A survey drone's camera stands on a door in the belly and comes out with it. Please design that door.

Datum: x forward, y left, z up; the door's centre is x 25, y 0.
- Belly opening: 147 x 113 mm, corner radius 12.5. The belly's outside is straight along x, at z 17 in the middle, about 21 at y ±44 and 24 at y ±56.
- Fixed frame above: underside at z 34, M3 nuts at ±62 along x and ±44 along y from the centre. Its own opening is 108 x 90 mm.
- Four rubber dampers, 12 mm across with M3 studs 5 mm long, stand at ±44 along x and ±34 along y, with their feet at z 70.
- Lens: 44 mm across, ends at z 26 on the centre, looks down, and needs a window.

The payload pulls down with 72 N at worst. Expect rain, wet grass and -10 to 40 °C. The door is removed from below with a hex key. 60 a year.

Skin, tall posts, bosses and a window seat in one piece, at 60 a year, suit nylon powder printing in PA12, which needs no tool.

The door is 146 x 112 mm, 0.5 mm clear all round, with a 1.4 mm skin that continues the belly. Four bosses, 11 mm across, butt on the frame at z 34. Their M3 screws seat at z 29, so the heads are sunk about 6 mm inside the belly's surface.

Four tapered posts, 9 mm across at the top, rise through the frame's opening to z 70, each with a hole for a threaded insert. Each carries 72 / 4 = 18 N. A rib 2.8 mm thick ties it to its boss 20.6 mm away: 18 x 20.6 = 371 N mm on a height of about 9 mm gives 10 MPa, low for PA12. Thinner 1.4 mm ribs join the posts in a rectangle.

A ring seats a 54 x 2 mm glass with 48 mm clear. The seat is open above and 0.2 mm wider than the glass, so a bead of neutral-cure silicone on the seat holds the glass and keeps rain out. The glass ends at z 22, 4 mm under the lens.

The model, in build123d:

```python
"""Payload door. A piece of the belly with a glass window, four bosses for its screws and four posts for the dampers, tied by ribs."""

import math
from build123d import *

SEAM = 0.09  # each half of a skin stops this far short of its parting
PLAY = 0.2  # on the width of a slot or socket
DRAFT = 2
M3_CLEAR = 3.4
INSERT_D = 4
INSERT_LENGTH = 5
SIDES = (1, -1)  # left, right
POD_MID, POD_TOP, POD_BELLY, POD_HALF, POD_FULLNESS = 150, 268, 17, 128, 2.6
NOSE_X, NOSE_LENGTH, NOSE_FULLNESS = 510, 275, 1.8
STERN_X, STERN_LENGTH, STERN_FULLNESS, STERN_CROWN = -554, 330, 1.4, 3.6
PAYLOAD_X, DOOR, DOOR_R, DOOR_WALL, DOOR_SCREWS = 25, (146, 112), 12, 1.4, (124, 88)
PAYLOAD_FRAME_Z = 34
POSTS = (88, 68)
POST_TOP = 70
CAMERA_HOLES = 50
GLASS = (54, 2)
GLASS_Z = 20


def tand(angle):
    return math.tan(math.radians(angle))


def corners(length, width, x=0, y=0):
    return [(x + a * length / 2, y + b * width / 2) for a in SIDES for b in SIDES]


def closed(*edges):
    """Edges that follow each other, joined to a loop by straight lines."""
    links = [Edge.make_line(a @ 1, b @ 0) for a, b in zip(edges, edges[1:] + edges[:1]) if (a @ 1 - b @ 0).length > 1e-6]
    return Wire([*edges, *links])


def pod_sizes(x, inset=0.0):
    """Half width, height over the parting and depth under it, at x and inset under the outer skin."""
    nose = max(x - NOSE_X + NOSE_LENGTH, 0) / (NOSE_LENGTH - inset)
    stern = max(STERN_X + STERN_LENGTH - x, 0) / (STERN_LENGTH - inset)
    side = math.sqrt(1 - nose**NOSE_FULLNESS - stern**STERN_FULLNESS)
    crown = math.sqrt(1 - nose**NOSE_FULLNESS - stern**STERN_CROWN)
    return (POD_HALF - inset) * side, (POD_TOP - POD_MID - inset) * crown, (POD_MID - POD_BELLY - inset) * side


def pod_arc(x, side, inset=0.0):
    """The pod's outline at x, over (1) or under (-1) the parting, from left to right."""
    half, up, down = pod_sizes(x, inset)
    high = up if side > 0 else down
    pull = (8 * 2 ** (-1 / POD_FULLNESS) - 4) / 3
    quarter = Edge.make_bezier((x, half, 0), (x, half - pull * high * tand(DRAFT), pull * high), (x, pull * half, high), (x, 0, high))
    left = [quarter.position_at(k / 6, PositionMode.PARAMETER) for k in range(7)]
    points = [Vector(x, way * p.Y, POD_MID + side * (p.Z + SEAM)) for way, run in ((1, left), (-1, left[-2::-1])) for p in run]
    ends = [Vector(0, -tand(DRAFT), way * side) * (pull * high / 2) for way in SIDES]
    return Edge.make_spline(points, ends, parameters=list(range(13)), scale=False)


CAMERA_SCREWS, DOOR_HOLES, POST_PLACES = (corners(*pitch, PAYLOAD_X) for pitch in ((CAMERA_HOLES, CAMERA_HOLES), DOOR_SCREWS, POSTS))
DOOR_SEAT = PAYLOAD_FRAME_Z - 5  # under the heads of its screws


def pod_middle(side, inset, x0, x1):
    """A length of the pod's straight middle, on one side of the parting."""
    return Solid.extrude(Face(closed(pod_arc(0, side, inset))).moved(Pos(x0, 0)), (x1 - x0, 0, 0))


rib, rib_top = 1.4, PAYLOAD_FRAME_Z - 4
with BuildPart() as door:
    with BuildSketch(Plane.XY.offset(POD_BELLY - 1)):
        with Locations((PAYLOAD_X, 0)):
            RectangleRounded(*DOOR, DOOR_R)
    extrude(amount=rib_top - POD_BELLY + 1)
    add(pod_middle(-1, DOOR_WALL, -DOOR[0], DOOR[0]), mode=Mode.SUBTRACT)
    with BuildSketch(Plane.XY.offset(POD_BELLY - 1)):
        for (x, y), (post_x, post_y) in zip(DOOR_HOLES, POST_PLACES):
            SlotCenterPoint(((x + post_x) / 2, (y + post_y) / 2), (x, y), 2 * rib)
        with Locations((PAYLOAD_X, 0)):
            for across, along in ((POSTS[0], 0), (0, POSTS[1])):
                with GridLocations(across, along, 1 + (across > 0), 1 + (along > 0)):
                    Rectangle(rib if across else POSTS[0], POSTS[1] if across else rib)
    extrude(amount=rib_top - POD_BELLY + 1)
    with Locations(*((x, y, POD_BELLY - 1) for x, y in DOOR_HOLES)):
        Cylinder(5.5, PAYLOAD_FRAME_Z - POD_BELLY + 1, align=(Align.CENTER, Align.CENTER, Align.MIN))
    with Locations(*((x, y, POD_BELLY - 1) for x, y in POST_PLACES)):
        Cone(6, 4.5, POST_TOP - POD_BELLY + 1, align=(Align.CENTER, Align.CENTER, Align.MIN))
    with Locations((PAYLOAD_X, 0, POD_BELLY - 1)):
        Cylinder(GLASS[0] / 2 + 2, GLASS_Z + GLASS[1] - POD_BELLY + 1, align=(Align.CENTER, Align.CENTER, Align.MIN))
    add(pod_middle(-1, 0, -DOOR[0], DOOR[0]), mode=Mode.INTERSECT)
    with Locations((PAYLOAD_X, 0, GLASS_Z + GLASS[1])):
        CounterBoreHole(GLASS[0] / 2 - 3, (GLASS[0] + PLAY) / 2, GLASS[1], 10)
    with Locations(*((x, y, POST_TOP) for x, y in POST_PLACES)):
        Hole(INSERT_D / 2, INSERT_LENGTH + 2)
    with Locations(*(Pos(x, y, POD_BELLY) * Rot(180, 0, 0) for x, y in DOOR_HOLES)):
        CounterBoreHole(M3_CLEAR / 2, 3.3, DOOR_SEAT - POD_BELLY, PAYLOAD_FRAME_Z)

result = door.part
```
